Please design the moving half of a drone's detachable arm joint. It is fixed in an octagonal boom, inside 31 mm across flats and 35.6 mm across the bevelled corners, and slides into a fixed socket. Depths count from the socket's mouth.

The socket is 39 mm across flats and 43.8 mm across the bevelled corners. Its bore is 32 mm from 1.5 to 29 mm depth, then narrows to 27 mm from 40 mm on; the mouth is chamfered by 1.5 mm. A 4 mm key pin stands 6 mm deep at 135° (up and left, looking into the mouth) and reaches to 13.9 mm from the axis. A vertical bronze bush, 9 mm diameter and 29 mm long with an 11 x 2.5 mm head on top, must sit 17.8 mm deep in your part. A connector with a 22 mm stem and a 3.9 mm tab on top fits your tip, which lies at 52 mm. Four 5 mm leads and two 2 mm signal leads pass the bush. The arm brings 205 N m, and crews start it by hand slightly twisted. 120 a year.

The nose has to enter easily and then sit without rocking. It therefore bears only near its ends: 31.94 mm diameter over the first 10 mm and 26.94 mm near the tip, each with 0.06 mm of play. Tapers lead both lands in.

A keyway 4.2 mm wide catches the pin. It flares to 8 mm, which forgives about 7° of twist, and sets the roll 15 mm before home. A plug keyed at another angle would hit the pin with its step.

I mill it from 7075-T6. The 22 mm bore leaves room for two 5 mm leads and a 2 mm one on each side of the bush. The weakest section is at the bush hole, where about 140 N m remain; I estimate 110 MPa there before stress concentration. The root has a 1.2 mm fillet, which the socket's chamfer clears. A 3 mm flange stops the plug, and a 40 mm spigot gives the glue its length. A 4 mm notch at the tip clocks the connector.

CAD program (build123d, mm):

```python
"""Arm plug CW. z = 0 lies at the socket's mouth, depths run toward -z, and up is +y."""

import math
from build123d import *

TUBE_BOND = 0.15
TUBE, TUBE_BEVEL, TUBE_R = 35, 7, 3
TUBE_WALL = 2
BOOM_FROM = 305
COLLAR, COLLAR_BEVEL, FLANGE_T = 39, 8, 3
JOINT_X = BOOM_FROM - FLANGE_T
SPIGOT_L = 40
NOSE_D, TIP_D, NOSE_L, NOSE_PLAY, WAY_D = 32, 27, 52, 0.06, 22
ROOT_LAND = 10
NOSE_STEP = 29
TIP_TAPER_L = 4
NOSE_TAPER = 0.5
NOSE_R = 1.2
STEP_H = (NOSE_D - TIP_D) / 2 - NOSE_TAPER
KEY_ANGLES = (45, 135)
KEY_L = 8
KEYWAY_W, KEYWAY_MOUTH, KEYWAY_FLOOR, KEYWAY_END, KEYWAY_FLARE = 4.2, 8, 13.6, 5.5, 21
NOTCH_W = 4
NOTCH_L = 3
LOCK_X = 284
LOCK_DRAW = 0.2
BUSH_D = 9
BUSH_L = 29
BUSH_HEAD_D = 11
BUSH_HEAD_H = 2.5


def octagon(w, h, bevel, wall=0):
    """Corners of a bevelled rectangle, or of the outline that lies wall inside it."""
    x, y, c = w / 2 - wall, h / 2 - wall, bevel - wall * (2 - math.sqrt(2))
    return [(x, c - y), (x, y - c), (x - c, y), (c - x, y), (-x, y - c), (-x, c - y), (c - x, -y), (x - c, -y)]


def polar(r, angle):
    return r * math.cos(math.radians(angle)), r * math.sin(math.radians(angle))


def turned(points):
    """The half section of a round piece, from (radius, z)."""
    with BuildSketch(Plane.XZ, mode=Mode.PRIVATE) as half:
        Polygon(*points, align=None)
    return half.sketch


def nose_profile():
    """The plug's nose as (diameter, depth), from its tip to the root land."""
    root, tip = NOSE_D - NOSE_PLAY, TIP_D - NOSE_PLAY
    return [(tip - 2 * NOSE_TAPER, NOSE_L), (tip, NOSE_L - TIP_TAPER_L), (tip, NOSE_STEP), (root - 2 * NOSE_TAPER, NOSE_STEP - STEP_H), (root, ROOT_LAND)]


def radial(angle, radius):
    """The plane that faces outward at that angle round the arm, with y along the arm."""
    return Plane((*polar(radius, angle), 0), (*polar(1, angle + 90), 0), (*polar(1, angle), 0))


key_angle = KEY_ANGLES[1]

root, w, mouth = (NOSE_D - NOSE_PLAY) / 2, KEYWAY_W / 2, KEYWAY_MOUTH / 2
nose = turned([(0, -NOSE_L), *[(d / 2, -depth) for d, depth in nose_profile()], (root, 0), (0, 0)])
with BuildPart() as plug:
    revolve(nose)
    with BuildSketch() as flange:
        Polygon(*octagon(COLLAR, COLLAR, COLLAR_BEVEL), align=None)
        fillet(flange.vertices(), TUBE_R)
    extrude(amount=FLANGE_T)
    fillet([e for e in plug.edges().filter_by(GeomType.CIRCLE) if abs(e.radius - root) < 1e-3 and abs(e.arc_center.Z) < 1e-3], NOSE_R)
    with BuildSketch(Plane.XY.offset(FLANGE_T)):
        Polygon(*octagon(TUBE, TUBE, TUBE_BEVEL, TUBE_WALL + TUBE_BOND), align=None)
    extrude(amount=SPIGOT_L)
    Hole(WAY_D / 2)
    with Locations(radial(90, NOSE_D / 2)), Locations((0, LOCK_X + LOCK_DRAW - JOINT_X)):
        CounterBoreHole(BUSH_D / 2, BUSH_HEAD_D / 2, (NOSE_D - BUSH_L) / 2 + BUSH_HEAD_H)
    with BuildSketch(radial(key_angle, KEYWAY_FLOOR)):
        Polygon((w, -KEYWAY_END), (-w, -KEYWAY_END), (-w, -KEYWAY_FLARE), (-mouth, -NOSE_STEP), (mouth, -NOSE_STEP), (w, -KEYWAY_FLARE), align=None)
        with Locations((0, -KEYWAY_END)):
            Circle(w)
    extrude(amount=KEY_L, mode=Mode.SUBTRACT)
    with BuildSketch(radial(90, 0)):
        with Locations((0, -NOSE_L)):
            SlotCenterPoint((0, 0), (0, NOTCH_L), NOTCH_W)
    extrude(amount=NOSE_D / 2, mode=Mode.SUBTRACT)

result = plug.part
```
